Please design the floor that carries the hydraulics between a cart's two main beams. Datum: the power unit's centre; x across, y toward the cart's middle.

The beams' inner faces are at x ±527. The floor is welded to both: it goes against the first beam, and the second is then set against it. Lengthwise there is room from y -300 to 720. Mounted on top, all with feet 8 thick and M10 x 25 screws:

- power unit, 45 kg with oil: screws at (±85, ±25); its body stays within x ±105, y -265 to 365
- flow divider, 105 kg: screws at (±290, 365) and (±290, 555)
- hand pump, 5 kg: screws at (-470, -15) and (-470, 115), foot 60 x 160; someone pulls 300 N on a 600 lever

Cable clips need M8 threads at (493, 90), (493, 440), (-493, 510), (350, 587) and (-150, 587).

The tunnel drips, and oil will be spilt; neither may collect. 20 a year.

Units of about 155 kg hang between two beams, and whatever drips on the bed must run off. One flat plate does it: 20 mm S355, laser-cut, 1,054 wide to fit between the beams, and from y -210 to 630.

The thickness comes from the screws. An M10 x 25 under an 8 foot leaves 17 of thread, which a 20 plate takes whole, so nothing has to be held from underneath. Bending is slight: 1.5 kN in the middle gives 0.4 kN m, and across the openings that is about 14 MPa.

Two drains of 240 x 400, with corners of 40, lie at x ±310 beside the power unit. They stop 100 short of the divider's feet. On the outside they leave a strip 97 wide along each beam, enough for the hand pump's 60 foot and for the cable clips.

The model, in build123d:

```python
"""Pump bed."""

from functools import cache
from build123d import *

SKIRT_SEAMS = (790, 1490)
VENT_Y = sum(SKIRT_SEAMS) / 2
WEB_X = (527, 602)
WEB_Z = (110, 590)
PLATE_T = 20
BED_TOP = WEB_Z[0] + PLATE_T
PUMP_BED_Y = (560, 1400)
BATTERY_BED_HALF = 460
CYLINDER_X = 365
HOSE_PITCH = 36
PUMP_Y = 1190
PUMP_BOLTS = [(x, y) for x in (-85, 85) for y in (-25, 25)]
DIVIDER_Y = 730
DIVIDER_BOLTS = [(x, y) for x in (-290, 290) for y in (-95, 95)]
HAND_PUMP_X = -470
HAND_PUMP_BOLTS = [(0, -65), (0, 65)]
HOSE_D = 13
POWER_D = 12
CLIP_EAR = 12
HOSE_LANES = (CYLINDER_X - HOSE_PITCH / 2, CYLINDER_X + HOSE_PITCH / 2)
BED_LANES, PLUS_LANE, CROSSING_Y = (450, 475), -280, -585
X, Y, Z = Vector(1, 0, 0), Vector(0, 1, 0), Vector(0, 0, 1)
CUT, BOTH = Mode.SUBTRACT, (1, -1)


def at(origin, z_dir=Z, x_dir=None):
    return Location(Plane(origin, x_dir=x_dir, z_dir=z_dir))


def moved(points, dx, dy):
    return [(x + dx, y + dy) for x, y in points]


def rect(x0, x1, y0, y1, r=0, mode=Mode.ADD):
    with Locations(((x0 + x1) / 2, (y0 + y1) / 2)):
        RectangleRounded(x1 - x0, y1 - y0, r, mode=mode) if r else Rectangle(x1 - x0, y1 - y0, mode=mode)


def pierce(points, d):
    with Locations(*points):
        Circle(d / 2, mode=CUT)


PUMP_BED_BOLTS = PUMP_BOLTS + moved(DIVIDER_BOLTS, 0, PUMP_Y - DIVIDER_Y) + moved(HAND_PUMP_BOLTS, HAND_PUMP_X, PUMP_Y - VENT_Y)
HOSE_CLIPS = [at((side * x, y, BED_TOP), Z, X * side * ear) for side in BOTH for x, ear in zip(HOSE_LANES, (-1, 1)) for y in (-250, 350, 1060)]
CABLE_CLIPS = [at((x, y, BED_TOP), Z, ear) for x, ear, ys in ((BED_LANES[0], -X, (-20, -400)), (BED_LANES[1], X, (-20, -400, -750, -1100)), (-BED_LANES[1], -X, (-680,)), (PLUS_LANE, X, (-330,))) for y in ys]
CABLE_CLIPS += [at((x, CROSSING_Y, BED_TOP), Z, -Y) for x in (350, -150)]
CLIP_SCREWS = [(clip * Pos(d / 2 + CLIP_EAR, 0)).position for d, clips in ((HOSE_D, HOSE_CLIPS), (POWER_D, CABLE_CLIPS)) for clip in clips]
PUMP_BED_CLIPS = [(p.X, p.Y + PUMP_Y) for p in CLIP_SCREWS if p.Y < -BATTERY_BED_HALF]


@cache
def make_pump_bed():
    """Origin under the power unit's centre, on the plate's underside."""
    with BuildPart() as p:
        with BuildSketch():
            rect(-WEB_X[0], WEB_X[0], PUMP_Y - PUMP_BED_Y[1], PUMP_Y - PUMP_BED_Y[0])
            with Locations([(side * 310, 50) for side in BOTH]):
                RectangleRounded(240, 400, 40, mode=CUT)  # drains
            pierce(PUMP_BED_BOLTS, 10)  # M10
            pierce(PUMP_BED_CLIPS, 8)  # M8
        extrude(amount=PLATE_T)
    return p.part


result = make_pump_bed()
```
